- Holds one front motor of a quadcopter out from the body. Left and right positions mirror each other.
- Datum: motor axis; x outward, y to the left seen from above (left position).
- Motor: four M3 screws on a 19 mm circle, at 45° to x; its foot reaches 12.6 mm from the axis. A 3.8 mm screw head spins in the middle and reaches 1 mm below the foot.
- Body: two flat plates grip the root from x = -104 inwards, with M3 screws at (-109.6, -4.5) and (-118.6, 5.7).
- An M3 screw at (-130.2, 3.2) carries the electronics and must stay in when the arm is changed.
- Other arms lie beyond two lines from (-151.3, 8.1), at +32° and -58° to x. All arms share one thickness.
- Three 2.2 mm leads run along the top.
- Loads: 21 N up at the motor; a 100 N knock up or down.
- 4,000 a year.

A flat plate with no top or bottom can be turned over, so one routed outline serves both sides. It is cut from 6 mm phenolic laminate.

The shank is 14 mm wide, enough for the three leads side by side. Its section modulus is 84 mm³, so thrust gives 21 × 104 / 84 = 26 MPa at the clamp. The 100 N knock gives 124 MPa, above phenolic's rough 100 MPa. That requirement is missed. The same outline in carbon-epoxy plate of 55 GPa would stand it, and is needed before flight.

A 30 mm round pad carries the motor foot, blended into the shank with 14 mm radii. Its 8 mm centre hole clears the spinning screw head. The root widens round the two clamp screws and stops 0.15 mm short of each boundary line. A slot 3.6 mm wide, open at the root, passes round the electronics screw, so the arm pulls straight out.

The part in OpenSCAD (millimetres):

```openscad
// Front arm.

$fn = 96;

M3_CLEAR = 3.2;
ARM_T = 6;
STACK = 30.5 / 2;  // 30.5 mm flight stack pattern
MOTOR = [124, -87];
ANGLE = -32;
NUTS = [[28.7, -32.7], [26.4, -19.3]];
ARM_W = 14;
PAD_D = 30;
PAD_HOLE = 8;
NECK_R = 14;
ROOT_GAP = 0.15;  // from each root to the centre lines
FORK_W = 3.6;     // the root's fork round the stack screw
FORK_R = 0.6;     // at the corners of the fork's mouth
MOTOR_PCD = 19;
eps = 0.01;

// Corners are [x, y, radius], anticlockwise.
shank = [[104, 4], [103, 12]];
root = [
    [30, -14, 4],
    [8, -ROOT_GAP, 2],
    [ROOT_GAP, -ROOT_GAP, 1],
    [ROOT_GAP, -12, 2],
    [25, -37.5, 5]
];

function unit(v) = v / norm(v);

// A place of the body's plan in the arm's own coordinates:
// the motor axis at the origin, with x pointing outward along the arm.
function in_arm(p) =
    let (dx = p[0] - MOTOR[0], dy = p[1] - MOTOR[1])
    [dx * cos(ANGLE) + dy * sin(ANGLE), dy * cos(ANGLE) - dx * sin(ANGLE)];

// The arc that rounds corner p between its neighbours a and b.
function corner_arc(a, p, b, r, steps = 16) =
    let (
        u = unit(a - p),
        v = unit(b - p),
        half = acos(u * v) / 2,
        centre = p + unit(u + v) * r / sin(half),
        start = p + u * r / tan(half) - centre,
        from = atan2(start[1], start[0]),
        sweep = sign(cross(-u, v)) * (180 - 2 * half)
    )
    [for (i = [0:steps])
        centre + r * [cos(from + sweep * i / steps), sin(from + sweep * i / steps)]];

// A face from its corners.
module outline(corners) {
    n = len(corners);
    xy = [for (c = corners) [c[0], c[1]]];
    polygon([
        for (i = [0:n - 1])
            each corners[i][2] == 0
                ? [xy[i]]
                : corner_arc(xy[(i + n - 1) % n], xy[i], xy[(i + 1) % n], corners[i][2])
    ]);
}

// With its two screws out and the stack screw eased, the arm pulls out and the boards stay on
module fork() {
    translate(in_arm([STACK, sign(ANGLE) * STACK]))
        hull() {
            circle(d = FORK_W);
            translate([-2 * STACK, 0]) circle(d = FORK_W);
        }
}

module arm() {
    offset(r = FORK_R) offset(delta = -FORK_R)
        difference() {
            outline([
                [0, ARM_W / 2, 0],
                [-shank[0][0], ARM_W / 2, shank[0][1]],
                for (c = root) [each in_arm(c), c[2]],
                [-shank[1][0], -ARM_W / 2, shank[1][1]],
                [0, -ARM_W / 2, 0]
            ]);
            fork();
        }
}

// The fillets where the shank runs into the motor pad.
module neck() {
    y = ARM_W / 2 + NECK_R;
    x = -sqrt(pow(PAD_D / 2 + NECK_R, 2) - y * y);
    for (side = [-1, 1])
        difference() {
            polygon([[0, 0], [x, 0], [x, side * y]]);
            translate([x, side * y]) circle(r = NECK_R);
        }
}

module plan() {
    difference() {
        union() {
            arm();
            circle(d = PAD_D);
            neck();
        }
        circle(d = PAD_HOLE);
        for (a = [45:90:315])
            rotate(a) translate([MOTOR_PCD / 2, 0]) circle(d = M3_CLEAR);
        for (nut = NUTS)
            translate(in_arm(nut)) circle(d = M3_CLEAR);
    }
}

linear_extrude(height = ARM_T) plan();
```
